- Tightens a rising-cage wire terminal; 1.8 million needed a year.
- Datum: the top of a fixed brass contact, on which the screw's end turns.
- The cage has an M2.5 x 0.45 thread through 1.4 mm of steel. It starts on the contact and must rise 2.5 mm.
- A plastic roof 6.05 mm above the contact keeps the screw captive. The roof's hole is 3.6 mm across; the pocket below it narrows to 4.3 mm.
- Turned through that hole with a 0.6 x 3.5 mm flat blade, at 0.5 N m and with 50 N of push.
- Indoor cabinet air, up to 50 °C; must not rust.

A small headed screw in these numbers is cold headed and thread rolled. Boron steel lets me harden it to class 10.9 afterwards, and nickel plating keeps off rust.

The hardening is needed at the slot. With 0.5 N m, a 3.5 mm blade in a slot 0.7 deep presses its ends with 6 x 500 / (0.7 x 3.5²) = 350 MPa, enough to burr a soft screw.

The shank is 4.5 mm long. The cage takes 1.4 and its travel 2.5, which leaves 0.6 mm under the head. With the 1.4 mm head the screw is 5.9 mm tall and has 0.15 mm of play below the roof.

The head is 4.2 mm across: it turns in the pocket, yet overlaps the roof's hole by 0.3 mm all round. The slot is 0.7 mm wide for the 0.6 blade and takes half the head's height.

CAD program (CadQuery, mm):

```python
"""Terminal screw."""

import cadquery as cq

SCREW_D = 2.5
SCREW_L = 4.5
HEAD_D = 4.2
HEAD_H = 1.4
HEAD_EDGE = 0.05
SLOT_W = 0.7
SLOT_DEEP = 0.7

screw = (
    cq.Workplane("XY")
    .circle(SCREW_D / 2)
    .extrude(SCREW_L)
    .faces(">Z")
    .workplane()
    .circle(HEAD_D / 2)
    .extrude(HEAD_H)
    .faces(">Z")
    .edges()
    .chamfer(HEAD_EDGE)
    .faces(">Z")
    .workplane()
    .rect(HEAD_D + 1, SLOT_W)
    .cutBlind(-SLOT_DEEP)
)

result = screw
```
